On the inside of a panel, a narrow circuit board divides a high DC voltage down to a small signal. A coil at several kilovolts of 13.56 MHz works in the same space. Shield the board's low-voltage end, with its plug, from that field.

The datum is the midpoint between two M4 screws that come through the panel, 45 mm apart on a level line. The board is 23 mm wide, centred on the datum, and runs from 69 mm below it to 69 mm above. The low end is at the bottom. The board's outer face is 11.6 mm from the panel; leave 8 mm more for the plug and its coax. Cover from the bottom end to at least 25 mm above the datum. A panel nut, 7.9 mm across, sits 26 mm to the right, seen from outside the panel, and 32 mm below. 300 a year.

The shield only has to be a good conductor, earthed to the panel. A top-hat section in 1.5 mm aluminium 5052 does that with four bends. A conversion coat keeps its feet in electrical contact.

It is 32 mm wide outside and 29 mm inside, so the board has 3 mm on each side. The outer height of 23 mm leaves 9.9 mm over the board for the plug. The length of 106 mm runs from 74 mm below the screws to 32 mm above them. The high-voltage end stays outside, and the open ends let the coax out.

The feet are 59 mm overall and carry two clinched M4 nuts in 5.4 mm holes, so the screws go in from outside the panel. A 12 mm square notch in one foot clears the panel's nut; without it the shield would rock on that nut.

The model, in CadQuery:

```python
"""Divider shield.

The origin is on the panel's inner face, 21 mm below the midpoint between the two screws.
Y points up and Z out through the panel.
"""

import cadquery as cq

W = 175
T, THIN, PLATE_T = 2, 1.5, 5
INSIDE = W - T - PLATE_T
MID = PLATE_T + INSIDE / 2
NUT_HOLE = 5.4
SHIELD_W, SHIELD_H, SHIELD_L, SHIELD_PITCH, SHIELD_DROP = 32, 23, 106, 45, 21
BIAS_SEAT = (133, 364)
FIXING_POINT = (MID + 70, 332)


def hat(plane, across, depth, overall, width, t=T):
    """A top hat with its feet on z = 0."""
    outer, inner, end = across / 2, across / 2 - t, overall / 2
    return (
        cq.Workplane(plane)
        .polyline([
            (-end, 0), (-inner, 0), (-inner, t - depth), (inner, t - depth), (inner, 0), (end, 0),
            (end, -t), (outer, -t), (outer, -depth), (-outer, -depth), (-outer, -t), (-end, -t),
        ])
        .close()
        .extrude(width / 2, both=True)
        # inside of the bends
        .edges("|Y")
        .filter(lambda e: abs(e.Center().x) < outer + t / 2 and -depth + t / 2 < e.Center().z < -t / 2)
        .fillet(t)
        # outside of the bends
        .edges("|Y")
        .filter(lambda e: abs(e.Center().x) < outer + t / 2
                and (e.Center().z > -t / 2 or e.Center().z < -depth + t / 2))
        .fillet(2 * t)
    )


shield = hat("XZ", SHIELD_W, SHIELD_H, SHIELD_PITCH + 14, SHIELD_L, THIN)

# notch for a nut of the panel
notch = (
    cq.Workplane("XY")
    .box(12, 12, 2 * T)
    .edges("|Z")
    .fillet(2)
    .translate((FIXING_POINT[0] - BIAS_SEAT[0], FIXING_POINT[1] - BIAS_SEAT[1] + SHIELD_DROP, 0))
)

nut_holes = (
    cq.Workplane("XY")
    .pushPoints([(-SHIELD_PITCH / 2, SHIELD_DROP), (SHIELD_PITCH / 2, SHIELD_DROP)])
    .circle(NUT_HOLE / 2)
    .extrude(T, both=True)
)

result = shield.cut(notch).cut(nut_holes)
```
